When the driver lets go of the key, the door lock must turn back to the middle by itself from 45 degrees either way. Design the spring for that. It fits round the lock's fixed tail, 12 mm across and 12.2 mm at its foot, in an axial space of 5.5 mm. A fixed lug, 5 mm wide, stands 12 to 14.4 mm from the axis. Just inside it, at 9 to 11 mm, a tang 5.2 mm wide turns with the key. In the middle position lug and tang are in line. I'd like at least 60 N mm at the middle, to beat friction and the weight of a rod, and no more than 200 N mm at the ends. Salt spray, -40 to 85 C, 100,000 pieces a year.

One torsion spring can do both directions if its two legs stand astride lug and tang. Whichever way the key turns, the tang takes one leg along, the lug holds the other, and the coil winds tighter.

Spring steel wire of 1.1 mm, in three turns of 7.2 mm mean radius as fitted, gives 1.9 N mm a degree. Wound 40 degrees at the middle it holds with 75 N mm; at 85 degrees it gives 160 N mm. The wire then sees 32 x 160 / (π x 1.1³), about 1,220 MPa, which hard spring wire takes.

The bore is 13.3 mm with the key in the middle and shrinks to about 12.7 mm at full turn, still clear of the 12.2 mm foot. The coil is 4.9 mm long.

Once fitted, the legs stand 5.2 mm apart, bent out of the coil on a 2 mm radius, and run out to the end of the lug. A wire former makes it, and zinc flake protects it without the risk of hydrogen embrittlement.

The program draws the free spring, as the wire former makes it: 2.93 turns of 7.47 mm mean radius, with the legs spreading outward at 40 degrees to each other. They are crossed over as the spring is fitted, which winds it. Made to its fitted shape, it would give no torque at the middle instead of 75 N mm.

The part in CadQuery (millimetres):

```python
"""Centring spring."""

from math import atan2, cos, degrees, radians, sin, sqrt
import cadquery as cq

STOP_R1 = 14.4
TANG_W = 5.2
CENTRING_WIRE, CENTRING_R, CENTRING_TURNS, CENTRING_PITCH, CENTRING_BEND = 1.1, 7.2, 3, 1.25, 2  # as fitted
CENTRING_WIND = 40  # degrees that fitting winds the free spring


def centring_path():
    """The free spring, as it is made. Fitting crosses its legs over to stand astride the fixed lug and the tang, which winds it; either turn of the key winds it tighter."""
    y = (TANG_W + CENTRING_WIRE) / 2
    x = sqrt((CENTRING_R + CENTRING_BEND) ** 2 - (y - CENTRING_BEND) ** 2)
    past = degrees(atan2(y - CENTRING_BEND, x))
    fitted = CENTRING_TURNS + past / 180
    turns = fitted - CENTRING_WIND / 360
    # Unwound, the wire keeps its length and the coil its height
    radius, height = CENTRING_R * fitted / turns, CENTRING_PITCH * fitted
    lean = radians(CENTRING_WIND / 2)
    back = lean - radians(past)
    helix = cq.Wire.makeHelix(height / turns, height, radius).rotate(
        cq.Vector(0, 0, 0), cq.Vector(0, 0, 1), degrees(back)
    )
    start, end = helix.startPoint(), helix.endPoint()
    # Each leg runs straight from its bend to its tip
    bend_x = (radius + CENTRING_BEND) * cos(back) + CENTRING_BEND * sin(lean)
    bend_y = (radius + CENTRING_BEND) * sin(back) - CENTRING_BEND * cos(lean)
    tip_x = bend_x + (STOP_R1 - x) * cos(lean)
    tip_y = bend_y + (STOP_R1 - x) * sin(lean)
    low, high = cq.Vector(bend_x, bend_y, start.z), cq.Vector(bend_x, -bend_y, end.z)
    along = cq.Vector(sin(back), cos(back), 0)
    edges = [
        cq.Edge.makeLine(cq.Vector(tip_x, tip_y, start.z), low),
        cq.Edge.makeTangentArc(low, cq.Vector(-cos(lean), -sin(lean), 0), start),
        helix,
        cq.Edge.makeTangentArc(end, along, high),
        cq.Edge.makeLine(high, cq.Vector(tip_x, -tip_y, end.z)),
    ]
    return cq.Wire.combine(edges, 1e-6)[0]


path = centring_path()
d = CENTRING_WIRE

result = (
    cq.Workplane(cq.Plane(path.positionAt(0), normal=path.tangentAt(0)))
    .circle(d / 2)
    .sweep(path, transition="transformed")
)
```
